This piece closes the rear of a planet carrier and supports the planet pins' far ends.
- Datum: end faces of the carrier's three posts, z = 0, rearward negative.
- Three hardened pins, 8.03 mm, 27 mm off the axis at 0°, 120° and 240°, end at z = -4. At peak each pushes sideways with 2.3 kN.
- Each post, at 60°, 180° and 300°, has a 5 mm dowel 24.5 mm out that stands 3.7 mm proud, and two M4 threads 30 mm out, 4.8 mm either side of its middle line.
- Planet thrust washers, 21 mm across, run against z = 0 round the pins.
- A fixed hub of 36.5 mm passes through the middle; a fixed wall lies at z = -6, inside a 92 mm bore.
- The pins must not work loose rearward. It runs in grease, 600 a year.

Six hard pins must enter at once, and pressing them all into one plate would force the pins out of line. So the plate slides on and is bonded: 8.05 mm holes centre it on the pins, and 5.04 mm holes take the dowels.

I use 7075-T6, turned from bar, with all seats finished in one set-up. The plate is 5 mm thick, which leaves 1 mm to the wall behind. A pin has a little over 3 mm of full bearing, so 2.3 kN gives about 90 MPa. The three pins together load the joint with 2.3 × 0.027 × 3 = 0.186 kN m, or 2.5 kN at each dowel.

The pin holes stop 0.8 mm short of the rear face. That floor keeps a pin from walking out, and a 4 mm hole in it admits a punch. Screw heads sink below the face. The bore of 38 mm clears the hub by 0.75 mm; outside, 73 mm leaves 5.5 mm beyond the pin holes.

The model, in build123d:

```python
"""Carrier plate. The posts' end faces, z = 0 in the brief, lie at z = POST_Z = -28 here; rearward is negative in both."""

import math
from build123d import *

EDGE = 0.3  # broken edge
LEAD = 0.5  # lead-in
PRESS = 0.03  # interference, on the shaft
FINE_BOND = 0.02
BOND = 0.04
CLEAR = {2: 2.2, 2.5: 2.7, 3: 3.4, 4: 4.3}
POINT = 140  # drill point
REAM_STOCK = 0.2
POST_Z = -28
POST_SCREW_AT = 30
POST_SCREW_GAP = 9.6
POST_SINK = 8.8
POST_DOWEL_AT = 24.5
POST_DOWEL = 5
PLATE_DOWEL_DEPTH, VENT_D = 3.7, 2
PIN_D = 8
PIN_FLOOR_Z, PUNCH_D = -32.2, 4  # the carrier plate keeps each pin from walking out, and lets a punch through
PLATE_PIN_HOLE, PLATE_DOWEL_HOLE = PIN_D + PRESS + FINE_BOND, POST_DOWEL + BOND  # the plate slides on: the pins centre it, and it is bonded to them and to the dowels
BACK_D, BACK_BORE, BACK_Z = 73, 38, -33  # carrier plate
MODULE = 1
SUN_TEETH = 15
WHEEL_TEETH = 39
PLANETS = 3
ORBIT = MODULE * (SUN_TEETH + WHEEL_TEETH) / 2
DOWN = (Align.CENTER, Align.CENTER, Align.MAX)


def front(z):
    return Location((0, 0, z))


def chamfered(corners):
    """The points of a half section. A corner is (diameter, z) or (diameter, z, chamfer)."""
    points = []
    for before, corner, after in zip(corners[-1:] + corners, corners, corners[1:] + corners[:1]):
        here = Vector(corner[0] / 2, corner[1])
        ways = [(Vector(c[0] / 2, c[1]) - here).normalized() * corner[2] for c in (before, after)] if len(corner) > 2 else [Vector()]
        points += [((here + way).X, (here + way).Y) for way in ways]
    return points


def half_section(corners):
    with BuildSketch(Plane.XZ) as sketch:
        with BuildLine():
            Polyline(*chamfered(corners), close=True)
        make_face()
    return sketch.sketch


def cutter(corners):
    with BuildPart() as tool:
        revolve(half_section(corners), Axis.Z)
    return tool.part


def point_length(d):
    return d / 2 / math.tan(math.radians(POINT / 2))


def plain_hole(d, depth, sink=None, blind=False):
    """A hole down from z = 0, its mouth sunk at 90 degrees."""
    sink = sink or d + 2 * EDGE
    return cutter([(0, 0), (sink, 0), (d, (d - sink) / 2), (d, -depth), (0, -depth - blind * point_length(d))])


POST_ANGLES = [(k + 0.5) * 360 / PLANETS for k in range(PLANETS)]
POST_SCREWS = [(Rot(0, 0, a) * Pos(POST_SCREW_AT, side * POST_SCREW_GAP / 2)).position for a in POST_ANGLES for side in (-1, 1)]
CARRIER_PLATE = [(BACK_BORE, POST_Z, EDGE), (BACK_D, POST_Z, EDGE), (BACK_D, BACK_Z, EDGE), (BACK_BORE, BACK_Z, LEAD)]

with BuildPart() as part:
    revolve(half_section(CARRIER_PLATE), Axis.Z)
    with Locations(front(BACK_Z)), Locations(*POST_SCREWS):
        add(plain_hole(CLEAR[4], POST_Z - BACK_Z, POST_SINK), rotation=(180, 0, 0), mode=Mode.SUBTRACT)
    with Locations(front(POST_Z)):
        with PolarLocations(ORBIT, PLANETS):
            add(plain_hole(PLATE_PIN_HOLE, POST_Z - PIN_FLOOR_Z), mode=Mode.SUBTRACT)
            Cylinder(PUNCH_D / 2, POST_Z - BACK_Z, align=DOWN, mode=Mode.SUBTRACT)
        with PolarLocations(POST_DOWEL_AT, PLANETS, POST_ANGLES[0]):
            add(plain_hole(PLATE_DOWEL_HOLE, PLATE_DOWEL_DEPTH), mode=Mode.SUBTRACT)
            Cylinder((POST_DOWEL - REAM_STOCK) / 2, POST_Z - PIN_FLOOR_Z, align=DOWN, mode=Mode.SUBTRACT)
            Cylinder(VENT_D / 2, POST_Z - BACK_Z, align=DOWN, mode=Mode.SUBTRACT)

result = part.part
```
